Users must swap a 10 microlitre glass syringe by hand, so it travels in a sleeve that stays with it. Yearly need 1,000.

Heights are from the underside of the fork that holds the sleeve; everything is on the needle's axis.

- Fork: slot 22 wide, 28 high, open to the front. A bar clamps across it and must touch the sleeve before it meets the fork's ends, 10.5 in front of the axis.
- Syringe: barrel 8 across, flange 14 across, whose underside sits at 82. A ring nut, M20 x 1, holds it from 75 up.
- The plunger's button reaches 6 into a slider above. With the bar eased, the sleeve must drop far enough to free it, but not fall out.
- A needle guide rises to -40 and stops against the sleeve.
- Access window: 47 wide.

A blocked needle guide pushes up with 47 N.

The drop decides the shape. The waist that sits in the fork is 35 mm long, 7 mm more than the fork's height. Eased, the sleeve sinks 7 mm, the 6 mm button comes free, and the 26 mm upper part hangs on the fork instead of falling.

In use the sleeve is pushed up until its lower shoulder, 34 mm across, meets the fork's underside. That shoulder takes the guide's push directly, so a blocked guide cannot make the sleeve slip upward. The waist is 21.96 mm: it fits the 22 mm slot closely and stands proud of the fork's ends for the bar.

All of this is round, so I turn it from 6061-T6 bar and anodise it black. The 8.2 mm bore clears the barrel. The top face carries the flange, with M20 x 1 outside for the nut. The flat lower end, at -40, is the guide's stop. At 34 mm the sleeve passes the window.

The model, in build123d:

```python
"""Syringe sleeve, upright about the needle's axis. The fork's underside, the brief's zero, lies at z = 116."""

from build123d import *

ADD = Mode.ADD
CUT = Mode.SUBTRACT
HOLDER_Z = (116, 144)
WAIST_R = 10.98
FOOT_Z = (66, 76)
BARREL = (67, 198)
SIDES = (-1, 1)


def slab(x0, x1, y0, y1, z0, z1, mode=ADD):
    with Locations(((x0 + x1) / 2, (y0 + y1) / 2, (z0 + z1) / 2)):
        Box(abs(x1 - x0), abs(y1 - y0), abs(z1 - z0), mode=mode)


def rods(places, d, z0, z1, mode=ADD):
    """A cylinder along each place's z."""
    with Locations(*[p * Pos(0, 0, (z0 + z1) / 2) for p in places]):
        Cylinder(d / 2, abs(z1 - z0), mode=mode)


def holes(places, d, depth=8, start=-1):
    """Through holes under each place, from start to depth."""
    rods(places, d, -start, -depth, CUT)


def flats(across, z0, z1, sides=SIDES):
    """Flats for a spanner or a set screw, square to x."""
    for s in sides:
        slab(s * across / 2, s * across, -across, across, z0, z1, CUT)


def turned(profile, places=(Location(),), mode=ADD):
    """A body of revolution about each place's z, from (radius, z) corners."""
    with BuildSketch(Plane.XZ) as section:
        add(outline(profile))
    body = revolve(section.sketch, Axis.Z, mode=Mode.PRIVATE)
    with Locations(*places):
        add(body, mode=mode)


def outline(points, inset=0.0):
    """A sketch from corners (x, y) or (x, y, radius); ("arc", x, y) lies on an arc between its neighbours."""
    points = list(points)
    points = points[1:] + points[:1] if points[0][0] == "arc" else points
    with BuildSketch() as sketch:
        with BuildLine():
            for a, b, c in zip(points, points[1:] + points[:1], points[2:] + points[:2]):
                if b[0] == "arc":
                    ThreePointArc(a[:2], b[1:], c[:2])
                elif a[0] != "arc":
                    Line(a[:2], b[:2])
        make_face()
        for x, y, r in (p for p in points if len(p) == 3 and p[0] != "arc"):
            fillet(sketch.vertices().sort_by_distance((x, y, 0))[0], r)
        if inset:
            offset(amount=-inset, kind=Kind.INTERSECTION, mode=Mode.REPLACE)
    face = sketch.sketch.faces()[0]
    return face if face.normal_at().Z > 0 else -face


def revolved(profile, *drilled, milled=None):
    """A turned piece with cross holes (places, diameter, depth) and milled flats."""
    with BuildPart() as piece:
        turned(profile)
        if milled:
            flats(*milled)
        for places, d, depth in drilled:
            holes(places, d, depth)
    return piece.part


SLEEVE_D = 26
WAIST_TOP = HOLDER_Z[1] + 7  # eased, the sleeve hangs by this shoulder, with the button free of the slider
SLEEVE = [(4.6, FOOT_Z[1]), (14, FOOT_Z[1]), (17, FOOT_Z[1] + 3), (17, HOLDER_Z[0]), (WAIST_R, HOLDER_Z[0]), (WAIST_R, WAIST_TOP), (SLEEVE_D / 2, WAIST_TOP), (SLEEVE_D / 2, 187.5), (12.5, 188), (9.25, 188),
          (9.25, 190), (10, 190), (10, BARREL[1] - 0.75), (9.25, BARREL[1]), (4.1, BARREL[1]), (4.1, FOOT_Z[1] + 0.5)]

result = revolved(SLEEVE)
```
